Design the piece that holds a toothed belt down on the moving plate of a dispenser's stage drive, so that the stage never loses its step count.

- Datum: top of the moving plate, at the belt's middle; x across the belt, y along it.
- Belt: 2 mm pitch, 6 mm wide, 1.3 mm thick over its teeth. It lies with its back on the plate and its teeth up.
- Plate: 20 mm wide along y, 3 mm thick, with M3 threads at x ±7.5, y 0.
- Pull: up to 79 N along the belt, in both directions, when the motor stalls against an end stop.
- Room: a slide block begins at x 14.5, and the belt's return strand runs 12.7 mm above the plate. Screw heads must pass under it too.
- Dry interior, 4 to 40 °C.
- 300 pieces yearly.

Friction alone could let the belt creep, and every step after that would be wrong. The clamp therefore grips by shape: eight cross slots at 2 mm pitch take the belt's teeth. At stall each tooth carries 79 / 8 = 10 N, or 10 / (6 x 0.6) = 2.8 MPa on its flank.

A groove 7 mm wide and 0.7 mm deep gives room for the belt's back. The slots go down to 1.3 mm, the belt's full thickness, so ribs 0.6 mm high stand between the teeth. The clamp seats on the plate itself, and tightening the screws can't crush the belt.

The body is 23 x 16 x 5 mm. It ends 3 mm from the slide block, and with 3 mm screw heads it stays 4.7 mm below the return strand. Between the slots' ends and the 3.4 mm screw holes 1.3 mm of metal remains.

It is milled from aluminium.

CAD program (build123d, mm):

```python
"""Belt clamp."""

from build123d import *

STAGE_X = 228
BELT_X = 107
BELT_W = 6
BELT_T = 1.3
CLAMP_HOLES, CLAMP_H, CLAMP_BITE, BELT_PITCH = [(BELT_X - STAGE_X + a, 0) for a in (-7.5, 7.5)], 5, 0.6, 2
CLEAR = {2.5: 2.9, 3: 3.4, 4: 4.5}
CUT = Mode.SUBTRACT
UP, DOWN = (Align.CENTER, Align.CENTER, Align.MIN), (Align.CENTER, Align.CENTER, Align.MAX)
WAY = {"+X": (1, 0, 0), "-X": (-1, 0, 0), "+Y": (0, 1, 0), "-Y": (0, -1, 0), "+Z": (0, 0, 1), "-Z": (0, 0, -1)}


def on(face, level, points=((0, 0),)):
    """Places on a face that looks that way; points give the other two coordinates in x, y, z order."""
    k = "XYZ".index(face[1])
    return [Plane((*p[:k], level, *p[k:]), (0, 1, 0) if k == 0 else (1, 0, 0), WAY[face]).location for p in points]


def holes(places, d, depth):
    with Locations(*places):
        Cylinder(d / 2, depth, align=DOWN, mode=CUT)


with BuildPart() as p:
    with BuildSketch():
        RectangleRounded(23, 16, 2)
    extrude(amount=CLAMP_H)
    Box(BELT_W + 1, 16, BELT_T - CLAMP_BITE, align=UP, mode=CUT)
    with BuildSketch():  # the belt's teeth lie in these
        with GridLocations(0, BELT_PITCH, 1, 8):
            SlotOverall(BELT_W + 3, 1.3)
    extrude(amount=BELT_T, mode=CUT)
    holes(on("+Z", CLAMP_H, [(x + STAGE_X - BELT_X, y) for x, y in CLAMP_HOLES]), CLEAR[3], CLAMP_H)

result = p.part
```
